A small robot's two drive wheels share an axle in a swivelling turret, and this part closes the turret from below once the axle is in. Datum: the axle's centre, with x along it; the room's floor is at z -15. The turret ends at z 0. In plan it is a circle of radius 18.5 mm cut to 26 mm wide, with walls of 1.5 mm. Its bearing halves for the 4 mm steel axle run from x ±11.5 to ±15, with an outside diameter of 7.2 mm; your part supplies the lower halves. Wheel hubs begin at x ±15.2. A bevel pinion on the axle is 14 mm across. Two screw bosses, 4.8 mm across at (0, ±13.5), stand 0.8 mm below z 0 and take 2.3 x 6 mm screws. The axle turns at 155 rpm. The robot's weight bears on the turret; a stalled gear pushes the axle down with 8 N and along y with 27 N. It works amid dust and hair. 200,000 a year.

The load is light but comes with rotation, so I use PA6, greased, and mould the bearings into the piece. Even if one bearing took the whole stalled load of 28 N, that is 28 / (4 x 3.5) = 2 MPa, and only while the axle stands still. The bores are 4.2 mm.

The plate is 2 mm thick and follows the turret's outline. Two recesses drop over the turret's bosses with 0.1 mm all round. They line up both halves of each bearing before the screws go in, and the screws still enter the bosses by 4.8 mm.

The pinion needs room below the plate, so a half-round trough with a radius of 7.8 mm passes under it, 0.8 mm clear. It keeps hair off the teeth. With its 1.5 mm wall it reaches 9.3 mm down, which leaves 5.7 mm above the floor. The bearings stand out past the plate to x 15, close to the wheels, so the axle overhangs little.

The part in FreeCAD (millimetres):

```python
"""Turret cap. Here z 0 is the room's floor, so the axle's centre lies at z 15."""

import math
import FreeCAD as App
import Part
from FreeCAD import Vector

THIN = 1.5
FINE_DRAFT = 0.6
SMALL_HOLE = 2.8
SMALL_BOSS = 5.0
WHEEL_R = 15
TURRET_R = 18.5
TURRET_W = 26
TURRET_SCREWS = [(0, 13.5), (0, -13.5)]
AXLE_D = 4
BEARING_X, BEARING_D = 15, 7.2  # the axle's bearings stand out from the turret's walls, up to the wheels
RUN = 0.2
DOWEL_H = 0.8


def lean(height, angle=FINE_DRAFT):
    return abs(height) * math.tan(math.radians(angle))


def hole(d, z0, z1, places):
    """Holes from their mouth at z0 down to z1."""
    return Part.makeCompound([Part.makeCylinder(d / 2, z0 - z1, Vector(x, y, z1)) for x, y in places])


def prism(shape, z0, z1):
    """The wire shape(grow) at z0, narrowing toward z1."""
    ends = [shape(0).translated(Vector(0, 0, z0)),
            shape(-lean(z1 - z0)).translated(Vector(0, 0, z1))]
    return Part.makeLoft(ends, True, True)


def oblong(half_x, half_y):
    """A rectangle about the origin, as a shape for prism."""
    def shape(grow):
        x, y = half_x + grow, half_y + grow
        return Part.makePolygon([Vector(-x, -y, 0), Vector(x, -y, 0), Vector(x, y, 0),
                                 Vector(-x, y, 0), Vector(-x, -y, 0)])
    return shape


def rod_x(d, half, z):
    return Part.makeCylinder(d / 2, 2 * half, Vector(-half, 0, z), Vector(1, 0, 0))


def turret_plan(grow):
    disc = Part.Face(Part.Wire(Part.makeCircle(TURRET_R + grow)))
    strip = Part.Face(oblong(TURRET_W / 2 + grow, 1.5 * TURRET_R)(0))
    return disc.common(strip).Faces[0].OuterWire


def axle_bearings():
    """The halves of both bearings below the axle."""
    r = BEARING_D / 2
    bottom = WHEEL_R - r
    points = [Vector(-BEARING_X, y, z) for y, z in
              [(-r, WHEEL_R), (r, WHEEL_R), (r - 0.1, bottom), (0.1 - r, bottom)]]
    bar = Part.Face(Part.makePolygon(points + points[:1])).extrude(Vector(2 * BEARING_X, 0, 0))
    corners = [e for e in bar.Edges
               if abs(e.CenterOfMass.z - bottom) < 1e-4 and abs(e.CenterOfMass.x) < 1e-4]
    return bar.makeFillet(r - 0.2, corners)


def turret_cap_trough(grow):
    """The trough under the bevel pinion."""
    half = TURRET_W / 2 - THIN + grow
    rod = rod_x(2 * (7.8 + grow), TURRET_W, WHEEL_R)
    return rod.common(prism(oblong(half, TURRET_R), WHEEL_R, 0))


cap = prism(turret_plan, WHEEL_R, WHEEL_R - 2)
cap = cap.fuse(turret_cap_trough(THIN)).removeSplitter()
cap = cap.fuse(axle_bearings()).removeSplitter()
cap = cap.cut(turret_cap_trough(0))
cap = cap.cut(rod_x(AXLE_D + RUN, TURRET_W, WHEEL_R))
cap = cap.cut(hole(SMALL_BOSS, WHEEL_R, WHEEL_R - DOWEL_H, TURRET_SCREWS))
cap = cap.cut(hole(SMALL_HOLE, WHEEL_R, WHEEL_R - 2, TURRET_SCREWS))

result = cap.removeSplitter()
Part.show(result)
```
